- Job: press the end tab of a way bellows onto its rubber gasket, so that slurry can't creep under it into a grinder's slides.
- The tab is 332 mm wide, 15 mm deep and 1.5 mm thick. The gasket under it is 1 mm thick and should be pressed to 0.8 mm.
- Datum: the edge where tab and pleats meet, and the tab's middle. Four M4 screws stand 9 mm from that edge, at ±50 and ±150 mm.
- At two of the four places a turning chuck of 246 mm diameter overhangs the middle of the tab, 6.7 mm above it.
- Deionised water and silicon slurry, daily rinsing. The pleats must stay free to fold.
- Each machine has four such tabs, which makes 160 a year.

The screws are 100 mm apart, and the soft tab alone would lift between them. A stiff strip has to spread their force along the gasket.

I cut it from 3 mm 304 sheet. Stiffness grows with the cube of thickness, so it is eight times as stiff as a 1.5 mm strip of the same width. Under the chuck it still leaves 6.7 − 3 = 3.7 mm. The steel stands the slurry and needs only passivating.

The outline is the tab's own, 332 × 15 mm, so the gasket is pressed over its whole area and nothing reaches into the pleats. The four 4.5 mm holes lie 9 mm from one long edge and 6 mm from the other. Put on the wrong way round, the bar would leave 3 mm beside the pleats unpressed. Either face may lie upward, so one flat laser-cut part serves all four places. The corners are rounded to 2 mm.

CAD program (FreeCAD, mm):

```python
"""Bellows bar."""

import FreeCAD as App
import Part
from FreeCAD import Vector

COVER_W = 352
BELLOWS_SCREWS_X = (-150, -50, 50, 150)
BELLOWS_SCREW_IN = 9
BELLOWS_TAB = (COVER_W - 20, 15)
BELLOWS_BAR_T = 3
TAB_SCREWS = [(x, -BELLOWS_SCREW_IN) for x in BELLOWS_SCREWS_X]
METRIC = {3: (0.5, 3.4, 5.5, 2.5), 4: (0.7, 4.5, 7, 3), 5: (0.8, 5.5, 8.5, 4), 6: (1, 6.6, 10, 5), 8: (1.25, 9, 13, 6),
          10: (1.5, 11, 16, 8), 12: (1.75, 13.5, 18, 10), 16: (2, 17.5, 24, 14)}


def clearance(m, a, b, at):
    return [Part.makeCylinder(METRIC[m][1] / 2, b - a, Vector(x, y, a)) for x, y in at]


t = BELLOWS_BAR_T

part = Part.makeBox(BELLOWS_TAB[0], BELLOWS_TAB[1], t, Vector(-BELLOWS_TAB[0] / 2, -BELLOWS_TAB[1], 0))
part = part.makeFillet(2, [e for e in part.Edges if e.BoundBox.ZLength > t / 2])
part = part.cut(clearance(4, 0, t, TAB_SCREWS))

result = part
Part.show(result)
```
